The plastic drive wheel of a garden robot needs a core that joins it to its shaft.

- The shaft ends in a 10 mm seat with two flats 8.2 mm apart, behind which stands a 12 mm shoulder. The seat ends 13.5 mm from that shoulder, and an M8 thread follows.
- A nut on a washer, 24 mm across, pulls the core against the shoulder. The clamping force must not pass through plastic.
- The wheel, of glass-filled PP, is moulded round the core; its hub is about 25 mm across and 12 mm long.
- Peak torque is 5 N m, in both directions, with frequent reversals.
- The wheel must not creep along the core.
- It runs in wet grass, and the wheel comes off for service.
- Yearly need: 40,000.

At 5 N m the two flats press with about 1,300 N each on half their width, some 38 MPa on average. A plastic bore would wear loose under that with every reversal; steel doesn't. Outside, a hexagon 17 mm across flats and 12 mm long spreads the same torque over six faces, and the wheel's plastic sees only about 11 MPa at its peak.

The length is 14 mm, half a millimetre more than the shaft's seat, so the nut clamps the bush on the shoulder before it runs out of thread. A flange, 24 mm across and 2 mm thick, backs the hub on the inner side, and the washer covers it on the outer.

Hexagon, flange and flatted bore all run straight along one axis. That suits pressing and sintering stainless powder, which at 40,000 a year avoids broaching and milling. The bore is 0.06 mm wider than the flats, so the wheel slides off.

The model, in FreeCAD:

```python
"""Wheel bush."""

import FreeCAD as App
import Part
from FreeCAD import Vector
import math

HUB_Z = (12, 26)
SEAT_D, FLATS, BUSH_HEX, BUSH_FLANGE = 10, 8.2, 17, (24, 2)  # the shaft's end and the steel bush in the hub


def bush_hexagon(z, height):
    r = BUSH_HEX / 2 / math.cos(math.radians(30))
    points = [Vector(r * math.cos(math.radians(a)), r * math.sin(math.radians(a)), z) for a in range(0, 360, 60)]
    hexagon = Part.Face(Part.makePolygon(points + points[:1])).extrude(Vector(0, 0, height))
    corners = [e for e in hexagon.Edges if e.BoundBox.ZLength > height / 2]
    return hexagon.makeFillet(1, corners)


def bush_bore(z, height):
    width = FLATS + 0.06
    bore = Part.makeCylinder(SEAT_D / 2 + 0.05, height, Vector(0, 0, z))
    return bore.common(Part.makeBox(width, 2 * SEAT_D, height, Vector(-width / 2, -SEAT_D, z)))


def make_wheel_bush():
    """The wheel is moulded round it. It takes the nut's force to the shaft's shoulder, and the torque from the flats.
    z runs outward from the wheel's inner face; the shoulder lies at z = 12."""
    z0, z1 = HUB_Z
    bush = Part.makeCylinder(BUSH_FLANGE[0] / 2, BUSH_FLANGE[1], Vector(0, 0, z0))
    bush = bush.fuse(bush_hexagon(z0, z1 - z0)).removeSplitter()
    return bush.cut(bush_bore(z0, z1 - z0))


result = make_wheel_bush()
Part.show(result)
```
